This link joins a toy robot's right shoulder to its elbow, and a child poses it by hand. Datum: the shoulder ball's centre; y up, z forward, the body toward +x.

- Pivot in the ball: along z, 8.9 to 9.1 mm across, with a rubber ring, 9 × 2 mm, at z = −1.45, which must brake the arm. Behind z = −2.7 a 10.8 mm collar on the pivot backs the ring.
- Ball: inside radius 20.4 mm within z = ±4. A slot there, 8 mm wide, runs from below to 41° above horizontal on the outer side, and should look filled while the arm hangs. Its lower end, about 5.6 mm toward the body, stops the hanging arm. The ball's inner wall, 11.7 mm toward the body, must stop the arm after 80° of lift.
- Elbow: axis along x, 42 mm below. The forearm has bearings about 5.3 mm across, from 5.7 to 9.2 mm on the body side and from 9.2 mm on the outer side. Between them, a 5 × 2 mm ring in an 8.1 mm bore brakes it.
- 90 N along the arm; 100,000 a year.

One ABS moulding does three jobs: hub, cover for the slot, and link.

The hub turns on the pivot with a 9.2 mm bore. Behind, it opens to 12.1 mm, which squeezes the 2 mm ring to 1.56. A cone at the mouth leads the ring in.

A rim of 20.2 mm radius and 7.6 mm wide fills the slot while the arm hangs. It ends so that it meets the ball's inner wall after 80°. The price is an open stretch of slot below a raised arm.

The link is 11 × 7.6 mm and flares by 3 mm into the rim, where bending is greatest. It ends in two 5 mm trunnions, the outer one longer, with a shoulder for the elbow's ring. At 90 N the outer trunnion takes about 37 N on 3.75 mm: 11 MPa.

Hub, rim and link are cored from behind, to even out the walls and leave the front clean. The web between hub and rim is 2.2 mm thick. With a groove 2.6 mm wide all the way down its back, the link would keep 4.2 mm on either side, about 5.9 mm at the flare and 3.2 mm in front, and would sink. So between y = −19.7 and −37.5 the groove widens until 2.5 mm is left on either side, along the flare too, and deepens until 2.7 mm is left in front, or 2.2 mm under the shallow flute there. About 50 mm² of section remains, on which a pull of 90 N makes 1.8 MPa. The mould parts through the trunnions, so no slide is needed.

CAD program (build123d, mm):

```python
"""Right upper arm."""

import math
from functools import cache
from build123d import *

FRONT, REAR = OUTER, INNER = LEFT, RIGHT = SIDES = 1, -1
DRAFT = 1
RIB_DRAFT = 0.6
THICK_CORD = 2
SQUEEZED, GROOVE = 0.78, 1.25  # depth and width of a ring's groove, in cords
BALL_FLAT = 14
SHOULDER_LIFT = 80
BAND_R = 20.2
BAND_TAIL = 33
FLAT_WALL = 2.2  # thickness of the ball's wall toward the body; its outside lies BALL_FLAT from the centre
LINK_W, LINK_T, LINK_R, LINK_LENGTH, LINK_PIN_R, LINK_FLARE = 11, 7.6, 2, 42, 4.5, (3, 9)  # the flare's width and length
LINK_HUB_R, LINK_SLOT = 8, (2.4, 4.4)
TRUNNION_R = 2.5
TRUNNION_ENDS = (11.7, -9.2)
RING_LEAD = (0.55, 1)
LEAD_IN = 0.4


def tan(degrees):
    return math.tan(math.radians(degrees))


def polar(radius, degrees):
    return radius * math.cos(math.radians(degrees)), radius * math.sin(math.radians(degrees))


def outline(points, radius=0, grow=0):
    """A face through corners (x, y) or (x, y, radius), grown all round."""
    corners = [(Vector(p[0], p[1]), p[2] if len(p) > 2 else radius) for p in points]
    if sum(a.cross(b).Z for (a, _), (b, _) in zip(corners, corners[1:] + corners[:1])) < 0:
        corners.reverse()
    bends = []
    for (a, _), (b, r), (c, _) in zip(corners[-1:] + corners[:-1], corners, corners[1:] + corners[:1]):
        come, go = (b - a).normalized(), (c - b).normalized()
        turn = math.atan2(come.cross(go).Z, come.dot(go))
        out = Vector((come + go).Y, -(come + go).X).normalized()
        if r:
            r = max(min(r, 0.49 * min((b - a).length, (c - b).length) / abs(math.tan(turn / 2))) + math.copysign(1, turn) * grow, 0.2)
        b, leg = b + out * (grow / math.cos(turn / 2)), r * abs(math.tan(turn / 2))
        bends.append((b - come * leg, b - out * math.copysign(r / math.cos(turn / 2) - r, turn), b + go * leg))
    edges = []
    for bend, following in zip(bends, bends[1:] + bends[:1]):
        if (bend[0] - bend[2]).length > 1e-6:
            edges.append(Edge.make_three_point_arc(*bend))
        edges.append(Edge.make_line(bend[2], following[0]))
    return Face(Wire(edges))


def oblong(width, height, radius=0, at=(0, 0), grow=0):
    """A rectangle with round corners, as a face."""
    x, y, r = width / 2 + grow, height / 2 + grow, radius and max(radius + grow, 0.2)
    face = Face.make_rect(2 * x, 2 * y)
    return (face.fillet_2d(r, face.vertices()) if r else face).moved(Pos(*at))


def disc(radius, at=(0, 0)):
    return Face(Wire.make_circle(radius)).moved(Pos(*at))


def prism(face, z0, z1, draft=0):
    """The face, raised from z0 to z1; it narrows on the way by the draft."""
    if not draft:
        return Solid.extrude(face.moved(Pos(0, 0, z0)), (0, 0, z1 - z0))
    solid = Solid.extrude_taper((Face.make_rect(600, 600) & face).face(), (0, 0, abs(z1 - z0)), draft)
    return (solid if z1 > z0 else solid.mirror(Plane.XY)).moved(Pos(0, 0, z0))


def Prism(faces, z0, z1, draft=0, mode=Mode.ADD):
    """Adds one or several faces, raised from z0 to z1 with draft."""
    add([prism(face, z0, z1, draft) for face in (faces if isinstance(faces, list) else faces.faces())], mode=mode)


def Post(d, z0, z1, draft=RIB_DRAFT, mode=Mode.ADD):
    """Adds a round boss or cuts a hole, d across at z0; it widens toward z1 by the draft."""
    base, height = Plane((0, 0, z0), x_dir=(0.6, 0.8, 0), z_dir=(0, 0, z1 - z0)), abs(z1 - z0)
    solid = Solid.make_cone(d / 2, d / 2 + height * tan(draft), height, base) if draft else Solid.make_cylinder(d / 2, height, base)
    add(solid, mode=mode)


def turned(profile, axis=Axis.Z, degrees=360):
    """A solid of revolution from the corners of its section: (r, z) about z, (r, y) about y."""
    points = [(r, 0, h) if axis == Axis.Z else (r, h, 0) for r, h in profile]
    return Solid.revolve(Face(Wire.make_polygon(points)), degrees, axis)


def lead_in(d, mouth, way, width=LEAD_IN, length=0):
    """The chamfer of a bore of that diameter, which runs that way from its mouth."""
    end = mouth + way * (length or width) * 1.25
    return turned([(0, mouth), (d / 2 + width, mouth), (d / 2 - width / 4, end), (0, end)])


LINK_HALF = LINK_T / 2
LIFT_RING_Z, THICK_GROOVE = -1.45, GROOVE * THICK_CORD
SOCKET_Z = LINK_W / 2 + 0.2
ELBOW_RING_FROM = SOCKET_Z + RING_LEAD[1]
BAND_FROM, BAND_TO = -90 - BAND_TAIL, math.degrees(math.acos((FLAT_WALL - BALL_FLAT) / BAND_R)) - SHOULDER_LIFT


def link_pockets():
    """The upper arm is cored out from behind."""
    wedge = outline([(LINK_W / 2 - 1, 0), (LINK_W / 2 - 1, -40), (40, -40), (40, 0), polar(40, BAND_TO - 7)])
    (width, depth), edge = LINK_SLOT, LINK_W / 2
    slot = oblong(width, LINK_LENGTH - LINK_HUB_R, 1, (0, -(LINK_LENGTH + LINK_HUB_R) / 2), 0.1)
    # below the rim the slot widens, to 2.5 mm from the link's sides and flare
    (flare, run), root = LINK_FLARE, BAND_R - 3
    in_link = outline([(-edge, -root), (-edge, -40), (edge, -40), (edge, -root - run), (edge + flare, -root)], 3.5, -2.5)
    in_tail = outline([(1.5 - edge, -LINK_HUB_R), (1.5 - edge, 2.2 - BAND_R), polar(BAND_R - 1.8, BAND_FROM + 5)], 0.7)
    in_barrel = oblong(LINK_W - 2.5, 3.4, 1, (RING_LEAD[1] / 2, -LINK_LENGTH))
    with BuildPart() as pockets:
        Prism((disc(BAND_R - 2.4) - disc(LINK_HUB_R + 0.3)) & wedge, -LINK_HALF - 1, LINK_HALF - 2.2, DRAFT)
        Prism([slot, in_tail, in_barrel], -LINK_HALF - 1, depth - LINK_HALF, DRAFT)
        Prism(in_link, -LINK_HALF - 1, LINK_HALF - 2.7, DRAFT)  # the flute takes another 0.5 from the front
    return pockets.part


def band_sector():
    with BuildPart() as sector:
        for side in (FRONT, REAR):
            Prism(outline([(0, 0), *(polar(40, BAND_FROM + k * (BAND_TO - BAND_FROM) / 3) for k in range(4))]), 0, side * LINK_T, RIB_DRAFT)
    return sector.part


@cache
def make_left_upper_arm():
    edge, (outer, inner) = math.sqrt(BAND_R ** 2 - LINK_HALF ** 2), TRUNNION_ENDS
    root, seat = BAND_R - 3, 2 * (LINK_PIN_R + SQUEEZED * THICK_CORD)
    with BuildPart() as link:
        with BuildSketch(Plane.XZ.rotated((0, 0, 180))):
            with BuildLine():
                Polyline((edge, LINK_HALF), (LINK_PIN_R, LINK_HALF), (LINK_PIN_R, -LINK_HALF), (edge, -LINK_HALF))
                ThreePointArc((edge, -LINK_HALF), (BAND_R, 0), (edge, LINK_HALF))
            make_face()
        revolve(axis=Axis.Z)
        add(band_sector(), mode=Mode.INTERSECT)
        add(turned([(0, LINK_HALF), (LINK_HUB_R, LINK_HALF), (LINK_HUB_R + 0.1, 0), (LINK_HUB_R, -LINK_HALF), (0, -LINK_HALF)]))
        # the link flares outward into the band
        for y, flare in ((root, LINK_FLARE[0]), (root + LINK_FLARE[1], 0), (LINK_LENGTH, 0)):
            with BuildSketch(Plane.XZ.offset(y)):
                with Locations((flare / 2, 0)):
                    RectangleRounded(LINK_W + flare, LINK_T, LINK_R)
        loft(ruled=True)
        with Locations(Pos(0, -LINK_LENGTH) * Rot(0, 90, 0)):
            add(turned([(0, outer), (TRUNNION_R - 0.4, outer), (TRUNNION_R, outer - 0.4), (TRUNNION_R, ELBOW_RING_FROM), (LINK_HALF - 0.2, ELBOW_RING_FROM - 0.05), (LINK_HALF - 0.2, LINK_W / 2),
                        (LINK_HALF + 0.2, LINK_W / 2 - 0.1), (LINK_HALF + 0.2, 0.1 - LINK_W / 2), (TRUNNION_R, -LINK_W / 2 - 0.05), (TRUNNION_R, inner + 0.4), (TRUNNION_R - 0.4, inner), (0, inner)]))
        with BuildSketch(Plane.XZ.offset(BAND_R)):
            with Locations((0, LINK_HALF + 1.7)):
                Circle(2.2)  # the flute
        extrude(amount=LINK_LENGTH - BAND_R - LINK_HALF / 2, mode=Mode.SUBTRACT)
        add(link_pockets(), mode=Mode.SUBTRACT)
        for side in (FRONT, REAR):
            Post(2 * LINK_PIN_R + 0.2, 0, side * LINK_T, mode=Mode.SUBTRACT)
        Post(seat, LIFT_RING_Z + THICK_GROOVE / 2, -LINK_T, mode=Mode.SUBTRACT)
        add(lead_in(seat, -LINK_HALF, FRONT, *RING_LEAD), mode=Mode.SUBTRACT)
    return link.part


part = make_left_upper_arm()
plane = Plane.YZ

with BuildPart() as other:
    add(part)
    mirror(about=plane, mode=Mode.REPLACE)

result = other.part
```
